Close the front of a leaf shutter and keep its levers on their pins. Datum: lens axis, x right, y up from the front; z forward from the lens board.

- Mechanism plate: face at z 5.9. Three M1.6 screws come through it at radius 23, at 60, 180 and 300 degrees, up to z 9.6.
- Levers: pivots at (-2.8, -21.2) and (-20.3, -5.4), tops at z 9.5; (-3.8, 21.7), top 9.8; (14.2, 8.6), top 10.2. The first and last turn on 2 mm pins that end at z 10.45.
- Flywheel: 14.4 mm across, on a post at (18.2, -0.5), top at z 9.8. Two springs hook on posts at (-17.0, -2.4) and (1.7, 21.9), which end at z 9.7. All three must be kept from climbing off.
- Speed ring: 50 mm bore, 57 mm outside, z 12.3 to 14.0. It turns round the cover; a 0.8 mm felt in front of it gives friction. Behind it, from z 11.2 to 12.3, its cam reaches in to radius 16 and sweeps from -54.5 to 8 degrees; two lugs at the same height need a stop at 180 degrees, which ends its turn both ways.
- Lens cell: 26.9 mm spigot, its flange seated at z 13.6.
- Focus ring: turns within radius 20.5, from z 14 forwards. It needs a 2 mm stop pin at radius 19.6, 144 degrees.

60,000 a year.

One zinc die casting can be lid, bearing and lever keeper at once; made from sheet, each post would be a part of its own. It is enamelled, since its front shows.

The floor is 1.2 mm thick, from z 12.4 to 13.6, so the focus ring clears it by 0.4 mm. A 27 mm hole takes the lens cell. The wall outside the floor has a radius of 24.8 mm and guides the speed ring with 0.2 mm of play. Its flange begins at z 14.7, which leaves 0.7 mm for the 0.8 mm felt.

Three 3.4 mm posts reach down to the mechanism plate and are tapped M1.6 for 4.5 mm; the screws enter by 3.7 mm. The post at 180 degrees also stops the speed ring's lugs. Four more posts end 0.08 mm above the levers, so none can climb its pin. Two of these are bored 2.1 mm for the tips of the steel pins. The first lever's pin enters by 0.87 mm and is steadied; the last one's enters by only 0.17 mm, all of it chamfer, so that pin relies on its seat in the mechanism plate. Three 2.4 mm posts end at z 9.9, and keep the two springs and the flywheel on their posts.

The stop pin is pressed into a 2 mm hole, drilled right through the floor and a boss behind it, which hold it over 3.2 mm. All ten posts and the boss taper by 0.6 to 0.8 degrees a side, to leave the die; straight ones would drag in it. This takes only 0.05 mm off the width of the 2.4 mm posts at their tips.

The model, in OpenSCAD:

```openscad
// Shutter cover.

$fn = 96;
eps = 0.01;

function polar(r, angle, at = [0, 0]) = at + r * [cos(angle), sin(angle)];

PIN_D = 2;
POST_R = 23;
SCREWS = [60, 180, 300];
COVER_R = 27.9;
DECK_Z = [4.45, 5.9];
BLADE_ANGLE = 300;
BLADE_R = 17;
LEVER = polar(13, BLADE_ANGLE - 90, polar(BLADE_R, BLADE_ANGLE));
LEVER_Z = [8.6, 9.5];
RELEASE = polar(22, 100);
RELEASE_Z = [8.8, 9.6];
FINGER_L = 12.5;
FINGER_ANGLE = -36;
FINGER_T = 0.2;
FINGER_BITE = 1.2;
NOSE_L = 11;
DRIVE = polar(FINGER_L + NOSE_L - FINGER_BITE, FINGER_ANGLE, RELEASE);
DRIVE_Z = [9.2, 10];
MODULE = 0.4;
SECTOR_TEETH = 60;
PINION_TEETH = 9;
MESH_ANGLE = 92;
WHEEL = [18.2, -0.5];
WHEEL_Z = [7.05, 9.8];
SECTOR = polar(-MODULE * (SECTOR_TEETH + PINION_TEETH) / 2, MESH_ANGLE, WHEEL);
BULB = polar(21, 195);
WHEEL_KEEPER = [21, 4.6];
ARBORS = [LEVER, DRIVE, SECTOR];
ARBOR_L = 6;
RELEASE_ANCHOR = polar(17.2, 188);
DRIVE_ANCHOR = polar(22, 85.5);
COVER_Z = [12.4, 13.6, 14.7, 15.7];
FOCUS_INDEX = 144;
FOCUS_STOP = polar(19.6, FOCUS_INDEX);  // the stop pin is also the index of the distance scale
STOP_Z = 10.4;

SHOULDER_D = 5.2;
HUBS = [  // pivots, and the tops of what turns on them
    [LEVER, LEVER_Z[1]],
    [BULB, LEVER_Z[1]],
    [DRIVE, DRIVE_Z[1] + FINGER_T],
    [RELEASE, RELEASE_Z[1] + FINGER_T]
];
CELL_SEAT = 27;

function unit(v) = v / norm(v);

// Points of an arc of radius r that rounds corner b between a and c.
function fillet(a, b, c, r, n = 12) =
    let (
        u = unit(a - b),
        v = unit(c - b),
        half = acos(u * v) / 2,
        centre = b + unit(u + v) * r / sin(half),
        start = b + u * r / tan(half) - centre,
        end = b + v * r / tan(half) - centre,
        sweep = 180 - 2 * half
    )
    [for (i = [0 : n])
        centre + (start * sin(sweep * (1 - i / n)) + end * sin(sweep * i / n)) / sin(sweep)];

// A round post that hangs from z0 and narrows toward z1.
module post(at, d, z0, z1, taper) {
    translate([at.x, at.y, z1])
        cylinder(h = z0 - z1 + eps,
                 d1 = d - 2 * (z0 - z1) * tan(taper),
                 d2 = d + 2 * eps * tan(taper));
}

// A round hole along z.
module hole(at, d, z0, z1) {
    translate([at.x, at.y, z0])
        cylinder(h = z1 - z0, d = d);
}

module cover_ring() {
    under = COVER_Z[0];
    floor_z = COVER_Z[1];
    flange = COVER_Z[2];
    top = COVER_Z[3];
    rotate_extrude($fn = 240)
        polygon(concat(
            [[CELL_SEAT / 2, under], [24.8, under]],
            fillet([24.8, under], [24.85, flange], [COVER_R, flange], 0.3),
            [[COVER_R, flange], [COVER_R, top], [22.6, top]],
            fillet([22.6, top], [22.2, floor_z], [CELL_SEAT / 2, floor_z], 0.5),
            [[CELL_SEAT / 2, floor_z]]
        ));
}

module cover_casting() {
    under = COVER_Z[0];
    difference() {
        union() {
            cover_ring();
            for (a = SCREWS)
                post(polar(POST_R, a), 3.4, under, DECK_Z[1], 0.8);
            for (hub = HUBS)  // these keep the levers on their pins
                post(hub[0], hub[0] == RELEASE ? SHOULDER_D : 3.8, under, hub[1] + 0.08, 0.6);
            for (at = [RELEASE_ANCHOR, DRIVE_ANCHOR, WHEEL_KEEPER])  // these keep two springs and the flywheel on their posts
                post(at, 2.4, under, WHEEL_Z[1] + 0.1, 0.6);
            post(FOCUS_STOP, 4.2, under, STOP_Z, 0.6);
        }
        for (hub = HUBS, arbor = ARBORS)
            if (hub[0] == arbor)
                hole(arbor, PIN_D + 0.1, hub[1], DECK_Z[0] + ARBOR_L + 0.3);
    }
}

module screw_holes() {
    for (a = SCREWS)
        hole(polar(POST_R, a), 1.6, DECK_Z[1] - eps, DECK_Z[1] + 6);
}

module stop_hole() {
    hole(FOCUS_STOP, PIN_D, COVER_Z[1] - 5, COVER_Z[1] + eps);
}

difference() {
    cover_casting();
    screw_holes();
    stop_hole();
}
```
